A tractor's tail shell is narrower than its rear tyres. Design a flare for the right rear corner that catches spray from the tyre's outer part and tidies that corner.

Datum: the ground under the rear axle, x right, y forward, z up. The shell has a rear flat that starts at x 470, y -706, z 1,912. It runs outward and 15° forward, and leans forward 8° as it rises. A tail lamp covers the flat from 121 mm above that start. A ready mounting block, 440 × 30 mm and 20 mm thick, sits on the flat, centred 270 mm from its start and 56 mm up. The shell's side is at x 1,168 at z 1,925 and leans in by 7.5 mm per 100 of height. It meets the flat in a corner of 40 mm radius. The tyre's outer face is at x 1,295 and its top at z 1,850; stay inside that width.

There is no load but spray, washing and knocks. -10 to 40 °C, 150 a year.

The flare is an angle section: an upright wall and a roof that slopes up at 25° to the shell, so water and mud run off. The wall stands 26 mm proud of the rear flat. With a 6 mm skin that leaves 20 mm behind it, just the block's thickness, so the wall can be bonded flat over 440 × 30 mm.

It starts at x 490, follows the flat, turns a 200 mm corner and runs forward with its crease at x 1,272, inside the tyre's face. The crease lies at z 2,010 and the upper edge ends 3 to 4 mm off the flat at about z 2,020, just below the lamp. The lower edge rises 7° toward the front, so the wall runs out near y -40 and the roof ends near y 260, still 35 mm wide.

I vacuum-form 6 mm ABS and rout away all that would lie inside the shell. The wall's lean of nearly 8° frees it from the tool. Held at the rear alone, the side leg is too weak: its 0.44 kg hangs about 420 mm ahead of the rear wall, and these 1.8 N m twist the 180 mm of open angle between block and corner by over 3°, so the front end sags 40 mm or more. A second block therefore carries the leg: an ABS wedge 200 mm long, 60 mm deep and 30 mm high. I bond it to the underside of the roof from y -150 to y 50, and to the shell's side when the flare goes on. It adds 0.19 kg. Only the last 210 mm of roof, 0.9 N, hang ahead of it. Even if they were no wider than the 35 mm at their end, with ABS at 2,200 MPa they would sag just 0.9 × 210³ / (8 × 2,200 × 630) = 0.8 mm. A hard knock on the leg may still loosen a bond.

The model, in CadQuery:

```python
"""Right trim, drawn on the plane of its lower edge: the origin is the tractor's x 0, y -732, z 1,925, and y rises 7 degrees toward the front."""

import math
import cadquery as cq

X = cq.Vector(1, 0, 0)


def polar(radius, angle, centre=(0, 0)):
    return centre[0] + radius * math.cos(math.radians(angle)), centre[1] + radius * math.sin(math.radians(angle))


SKIN = 6
BELT = 1925  # lower edge of the top shell
SIDE_LEAN = 0.075  # of the shell's straight side band
SHELL_ROWS = [  # y, half width, top of the side band, shoulder set in, shoulder set down, crown
    (-900, 1168, 2110, 170, 5, 2325), (-450, 1168, 2125, 200, 5, 2425), (100, 1168, 2130, 215, 0, 2476), (520, 1168, 2130, 215, 0, 2482),
    (1000, 1095, 2170, 170, 5, 2498), (1500, 955, 2270, 75, 5, 2536), (2000, 865, 2310, 35, 5, 2545),
    (2600, 820, 2240, 55, 20, 2495), (3400, 770, 2105, 85, 20, 2340), (4250, 690, 2010, 90, 15, 2095)]
TAIL_Y, TAIL_LEAN, TAIL_EDGE = -795, 8, 40
FACET_ROOT, FACET_YAW = (470, 90), 15  # each lamp lies on a flat that starts here, in the tail's plan
TRIM_PROUD, TRIM_HALF, TRIM_CREASE, TRIM_CORNER, TRIM_RISE, TRIM_START = 26, 1272, 2010, 200, 7, 490
TRIM_ROOF = 27  # sets the slope of its top, which the flat's lean brings down to 25
WEDGE_Y, WEDGE_HIGH, GLUE_LINE = (-150, 50), 30, 0.1  # the block that holds the side leg to the shell


def outline(points, plane="XY"):
    """A closed profile through corners (x, y), the second of which is rounded: (x, y, radius)."""
    start, (x, y, radius), *rest = points
    corner = cq.Vector(x, y, 0)
    back = (cq.Vector(start[0], start[1], 0) - corner).normalized()
    ahead = (cq.Vector(rest[0][0], rest[0][1], 0) - corner).normalized()
    reach = radius / math.tan(back.getAngle(ahead) / 2)
    a, b = corner + back * reach, corner + ahead * reach
    profile = cq.Workplane(plane).moveTo(*start).lineTo(a.x, a.y).tangentArcPoint((b.x, b.y), relative=False)
    for point in rest:
        profile = profile.lineTo(*point)
    return profile.close()


def shell_row(y):
    """The sizes of the shell at y, on curves through SHELL_ROWS that never overshoot them."""
    rates = [[(v - u) / (b[0] - a[0]) for u, v in zip(a, b)] for a, b in zip(SHELL_ROWS, SHELL_ROWS[1:])]
    slopes = [rates[0], *([2 * p * q / (p + q) if p * q > 0 else 0 for p, q in zip(a, b)] for a, b in zip(rates, rates[1:])), rates[-1]]
    k = max([0] + [i for i, row in enumerate(SHELL_ROWS[:-1]) if row[0] <= y])
    step = SHELL_ROWS[k + 1][0] - SHELL_ROWS[k][0]
    t = (y - SHELL_ROWS[k][0]) / step
    return [(1 + 2 * t) * (1 - t) ** 2 * a + t * (1 - t) ** 2 * step * p + t * t * (3 - 2 * t) * b + t * t * (t - 1) * step * q
            for a, b, p, q in zip(SHELL_ROWS[k], SHELL_ROWS[k + 1], slopes[k], slopes[k + 1])][1:]


def band_point(y, z):
    return cq.Vector(shell_row(y)[0] - SIDE_LEAN * (z - BELT), y, z)


TAIL_PLAN = cq.Plane((0, TAIL_Y, BELT), X, (0, *polar(1, 90 - TAIL_LEAN)))
YAW_COS, YAW_SIN = polar(1, FACET_YAW)
FACET = cq.Plane(TAIL_PLAN.toWorldCoords(FACET_ROOT),
                 TAIL_PLAN.xDir * YAW_COS + TAIL_PLAN.yDir * YAW_SIN,
                 TAIL_PLAN.xDir * YAW_SIN - TAIL_PLAN.yDir * YAW_COS)
TRIM_PLANE = cq.Plane((0, FACET.origin.y - TRIM_PROUD, BELT), X, (0, *polar(1, 90 + TRIM_RISE)))


def corner_plan(proud, z, half, radius):
    """In plan at height z: along the lamp's flat, proud of it, round the corner, and forward at x = half."""
    normal = FACET.zDir
    root = FACET.origin + normal * proud
    y_at = lambda x: root.y - (normal.x * (x - root.x) + normal.z * (z - root.z)) / normal.y
    return [(TRIM_START - 90, y_at(TRIM_START - 90)), (half, y_at(half), radius), (half, 700), (TRIM_START - 90, 700)]


def trim_body(depth):
    """The flare as a solid, standing on the plane of its lower edge, which rises toward the front."""
    slope, lean = math.tan(math.radians(TRIM_ROOF)), FACET.zDir.z
    crease = TRIM_CREASE - depth * (math.hypot(1, slope) - slope) / (1 - slope * lean)
    rings = [(crease - 170, 0), (crease, 0), (crease + 170 * slope, 170)]  # height, and how far the roof has come in
    wires = []
    for z, come in rings:
        inset = depth + come + lean * (z - TRIM_CREASE)
        plan = corner_plan(TRIM_PROUD - depth - come, z, TRIM_HALF - inset, TRIM_CORNER - inset)
        level = cq.Plane(TRIM_PLANE.location.inverse * cq.Location((0, 0, z)))
        wires.append(outline(plan, level).val())

    def on_crease(e):
        return (all(abs(TRIM_PLANE.toWorldCoords(p).z - crease) < 0.01 for p in (e.startPoint(), e.endPoint()))
                and e.Center().x > TRIM_START and e.Center().y < 1200)

    body = cq.Workplane(obj=cq.Solid.makeLoft(wires, True)).clean()
    return body.edges().filter(on_crease).fillet(20 - depth)


def trim_edge():
    """The line, 2 to 3 mm off the shell, at which the flare is cut: start, corner and end."""
    rear_z, side_z = TRIM_CREASE + 2, TRIM_CREASE + 48
    (x0, y0), (x1, y1, radius), _, _ = corner_plan(2, rear_z, band_point(0, side_z).x + 3, TAIL_EDGE)
    seen = lambda x, y: TRIM_PLANE.toLocalCoords(cq.Vector(x, y, rear_z)).toTuple()[:2]
    return seen(TRIM_START, y0 + (y1 - y0) * (TRIM_START - x0) / (x1 - x0)), (*seen(x1, y1), radius), seen(x1, 260)


def trim_outline():
    """What is kept of the formed flare: all that lies outside the shell."""
    start, corner, end = trim_edge()
    return outline([start, corner, end, (TRIM_HALF + 40, end[1]), (TRIM_HALF + 40, -40), (TRIM_START, -40)])


def wedge_section():
    """The wedge's section, halfway along it; its slope ends within the roof's skin, so that the two join."""
    high = TRIM_CREASE + 48
    low = high - WEDGE_HIGH
    at_shell = [(band_point(0, z).x + GLUE_LINE, z) for z in (low, high)]
    halfway = cq.Plane.named("XZ", (0, sum(WEDGE_Y) / 2, 0))
    plane = cq.Plane(TRIM_PLANE.location.inverse * halfway.location)
    return cq.Workplane(plane).polyline([*at_shell, (TRIM_HALF - 45, low)]).close()


def make_right_trim():
    return (
        trim_body(0)
        .intersect(trim_outline().extrude(300))
        .cut(trim_body(SKIN))
        .union(wedge_section().extrude((WEDGE_Y[1] - WEDGE_Y[0]) / 2, both=True))
    )


result = make_right_trim()
```
